This shaft stands still in a socket while an animatronic head turns round it. Heights count from the socket's rim.

The socket is 12 mm wide and 22 mm deep, with an M5 locking screw 11 mm down. A 4 mm thick arm lies on the rim; the turn motor pushes against it, so it may not slip on the shaft. Two 608 bearings and their spacer, 8 mm bore, stack from 20.2 to 48.2 mm and must be clamped from above by an M5 screw and washer. Between 17 and 20 mm a plate turns with the head. Its 18 mm hole has a pointed nose, 6.43 mm from the axis at the tip, with flanks sloped 39°. The nose stands over the locking screw when the head faces forward, and has to stop the turn 39° to each side.

Expect 4.1 N m of bending and 3.2 N m of twist from a hand. We make 100 a year.

The bearing seat decides the material: 4.1 N m on an 8 mm journal is 32 × 4100/(π × 8³) = 82 MPa, and a stop takes knocks as well. I turn it from 42CrMo4 and black it.

The journal is 7.99 mm and ends 0.3 mm below the top of the stack, so the washer clamps the rings and not the shaft. An M5 thread 10 mm deep takes the screw. A step of 11.5 mm supports only the inner ring.

Below it a 16 mm collar fills the plate's hole with 1 mm to spare all round. A flat 5 mm from the axis starts 16 mm up, below the plate. The nose's flanks land on it at 39°, as 6.43 × cos 39° = 5.

The plug is 11.96 mm and 24 mm long: 20 mm in the socket and 4 mm in the arm. It has its own flat, also 5 mm from the axis and on the same side, which serves both the locking screw and a D-shaped hole in the arm. That hole clears the flat by 0.05 mm, so the arm is bonded on with retaining compound, or it would rock at each change of direction. Both flats are milled in one set-up.

The model, in CadQuery:

```python
"""Neck shaft."""

import cadquery as cq

PITCH = {2: 0.4, 2.5: 0.45, 3: 0.5, 4: 0.7, 5: 0.8}

POST_TOP = -140
PLUG_D = 12
PLUG_LONG = 20
PLUG_FLAT = 5
YOKE_LOW = -120
PLATE_T = 3
BEARING_BORE = 8
BEARING_W = 7
SPACER_LONG = 14
STACK, FLOAT, JOURNAL_D = 2 * BEARING_W + SPACER_LONG, 0.2, BEARING_BORE - 0.01
BEARING_Z = YOKE_LOW + FLOAT
ARM_T = 4
JOURNAL_Z = BEARING_Z - POST_TOP  # the shaft's zero is the socket's rim
SHAFT_TOP, SHAFT_PLAY = JOURNAL_Z + STACK - 0.3, 0.04
COLLAR_TOP = JOURNAL_Z - 0.7
STOP_FLAT_Z = JOURNAL_Z - FLOAT - PLATE_T - 1
SHAFT_PROFILE = [(3.5, SHAFT_TOP), (JOURNAL_D / 2, SHAFT_TOP - 0.5), (JOURNAL_D / 2, JOURNAL_Z), (5.75, JOURNAL_Z), (5.75, COLLAR_TOP), (7.8, COLLAR_TOP), (8, COLLAR_TOP - 0.2), (8, ARM_T),
                 ((PLUG_D - SHAFT_PLAY) / 2, ARM_T), ((PLUG_D - SHAFT_PLAY) / 2, 1 - PLUG_LONG), (5, -PLUG_LONG)]
SHAFT_BORE_D, SHAFT_BORE_DEPTH = 5, 10  # tapped, blind


def turned(profile):
    """A profile (radius, z) revolved about Z."""
    return cq.Workplane("XZ").polyline(profile).close().revolve(360, (0, 0), (0, 1))


def tapped(d, depth, top):
    """What drill and tap take away, down from top."""
    core, end = d - PITCH[d], depth + 3 * PITCH[d]
    return turned([(0, top), (d / 2, top), (d / 2, top - depth), (core / 2, top - depth),
                   (core / 2, top - end), (0, top - end - 0.3 * core)])


plug_flat = cq.Workplane("XY", origin=(0, PLUG_FLAT, -PLUG_LONG)).box(
    16, 8 - PLUG_FLAT, PLUG_LONG + ARM_T, centered=(True, False, False))
stop_flat = cq.Workplane("XY", origin=(0, PLUG_FLAT, STOP_FLAT_Z)).box(
    18, 9 - PLUG_FLAT, JOURNAL_Z - STOP_FLAT_Z, centered=(True, False, False))

result = (
    turned([(0, SHAFT_TOP), *SHAFT_PROFILE, (0, -PLUG_LONG)])  # the journal takes two 608 bearings
    .cut(plug_flat)
    .cut(stop_flat)
    .cut(tapped(SHAFT_BORE_D, SHAFT_BORE_DEPTH, SHAFT_TOP))
)
```
